An oil bath is watched through a glass pane of 174 x 94 x 3 mm, and a soft seal is needed on each face of the glass, 120 a year in all. All sizes share the window's centre. The pane lies in a frame's recess of 180 x 100 mm with 6 mm corners and 4.6 mm depth. A rubber packing 3 mm thick fills the 3 mm gap round the pane and keeps it central. The frame's opening is 164 x 84 mm; behind the glass, the cover's opening is 160 x 80 mm. Screwing the frame down closes the recess against the cover. Warm mineral oil splashes the inner face, and the view must stay clear.

The recess leaves 4.6 - 3 = 1.6 mm for two seals, or 0.8 mm each. Cut from 1 mm sheet, each is squeezed by a fifth. That seals well and cushions the glass, while the recess's depth stops anyone overtightening it. NBR withstands the oil.

The outline is 180 x 100 mm with 6 mm corners, so the recess itself locates the seal and no holes are needed. The opening is 164 x 84 mm, flush with the frame's until the seal is squeezed. Rubber keeps its volume, so at 0.8 mm thickness the 8 mm band grows to about 10 mm, and the recess's wall lets it grow only inward. A black rim of about 2 mm then shows inside the frame. It just reaches the edge of the cover's 160 x 80 mm opening, so the view into the bath stays clear.

This makes a band 8 mm wide, of which 5 mm lies on the glass all round. The band is the same on all sides and has no front or back, so one piece serves both faces and can't be fitted the wrong way round.

The part in build123d (millimetres):

```python
"""Window gasket."""

from functools import cache
from build123d import *

PX, PY, PZ = Vector(1, 0, 0), Vector(0, 1, 0), Vector(0, 0, 1)
CUT = Mode.SUBTRACT
GASKET = 1


def about(middle, width):
    return middle - width / 2, middle + width / 2


WINDOW = (204, 124)


def across(axis, at):
    """The sketch plane square to an axis. Its coordinates are the other two of x, y, z, in that order."""
    return {"x": Plane.YZ.offset(at), "y": Plane.XZ.offset(-at), "z": Plane.XY.offset(at)}[axis]


def pull(sketch, axis, span, mode):
    way = {"x": PX, "y": PY, "z": PZ}[axis]
    add(extrude(sketch, max(span) - min(span), dir=way, mode=Mode.PRIVATE), mode=mode)


def prism(axis, outline, span, r=0, mode=Mode.ADD):
    """An outline with corners of radius r, extruded over a span of the axis."""
    with BuildSketch(across(axis, min(span))) as section:
        Polygon(*outline, align=None)
        if r:
            fillet(section.vertices(), r)
    pull(section.sketch, axis, span, mode)


def block(xs, ys, zs, r=0, axis="z", mode=Mode.ADD):
    """A pad or pocket between limits; its edges along the axis have the radius r."""
    (u0, u1), (v0, v1), span = {"x": (ys, zs, xs), "y": (xs, zs, ys), "z": (xs, ys, zs)}[axis]
    prism(axis, [(u0, v0), (u1, v0), (u1, v1), (u0, v1)], span, r, mode)


def pocket(xs, ys, zs, r=0, axis="z"):
    block(xs, ys, zs, r, axis, CUT)


def window_outline(inset):
    return [about(0, side - 2 * inset) for side in WINDOW]


@cache
def make_window_gasket(inset=20, thick=GASKET):
    with BuildPart() as gasket:
        block(*window_outline(12), (0, thick), 6)
        pocket(*window_outline(inset), (0, thick), 6)
    return gasket.part


result = make_window_gasket()
```
